One hand knob locks a whole support arm by pulling two steel wedges toward each other through its elbow, and this part carries that pull, 3.4 kN at 4 N m. The wedges' outer seats are 64 mm apart; the first wedge has an 8.5 mm bore 20.5 mm long under a recess 16.4 mm wide and 2 mm deep, and must keep the part from turning, while the housings between have 8.2 mm holes. Beyond the second seat come a 1.6 mm washer and the knob's M8 thread, 20 mm deep; 2,000 a year.

The knob can only tighten if the bolt stands still, and there is no room for a spanner on its head. So a knurl 14 mm long and 8.55 mm across is pressed into the wedge's 8.5 mm bore. It ends inside the wedge, since it would not pass the housing's 8.2 mm hole. A 1 mm taper leads down to the M8 shank.

The head takes the pull. It is 15 mm across, to fit the recess, and only 2.5 mm high, with a rounded edge because it shows on the outside of the elbow.

Under the head the bolt is 80 mm long. That leaves 14.4 mm in the knob's thread at the start and 5.6 mm for drawing up. The last 20 mm is threaded. At M8 the stress is 3,400 / 36.6 = 93 MPa, so free-cutting steel is enough. It is turned and zinc plated, with the fits masked.

The model, in FreeCAD:

```python
"""Elbow bolt."""

import FreeCAD as App
import Part
from FreeCAD import Vector

M8 = (8, 1.25)
BOLT_HEAD = 15, 2.5
BOLT_L = 80
BOLT_SEAT = (8.55, 14)

profile = Part.makePolygon([
    Vector(0, 0, BOLT_HEAD[1]),
    Vector(BOLT_HEAD[0] / 2, 0, BOLT_HEAD[1]),
    Vector(BOLT_HEAD[0] / 2, 0, 0),
    Vector(BOLT_SEAT[0] / 2, 0, 0),
    Vector(BOLT_SEAT[0] / 2, 0, -BOLT_SEAT[1]),  # knurled
    Vector(M8[0] / 2, 0, -BOLT_SEAT[1] - 1),
    Vector(M8[0] / 2, 0, -BOLT_L),
    Vector(0, 0, -BOLT_L),
    Vector(0, 0, BOLT_HEAD[1]),
])
bolt = Part.Face(profile).revolve(Vector(0, 0, 0), Vector(0, 0, 1), 360)

top_edges = [e for e in bolt.Edges if e.BoundBox.ZMin > BOLT_HEAD[1] - 0.01]
bolt = bolt.makeFillet(1, top_edges)

bottom_edges = [e for e in bolt.Edges if e.BoundBox.ZMax < -BOLT_L + 0.01]
bolt = bolt.makeChamfer(0.8, bottom_edges)

result = bolt
Part.show(result)
```
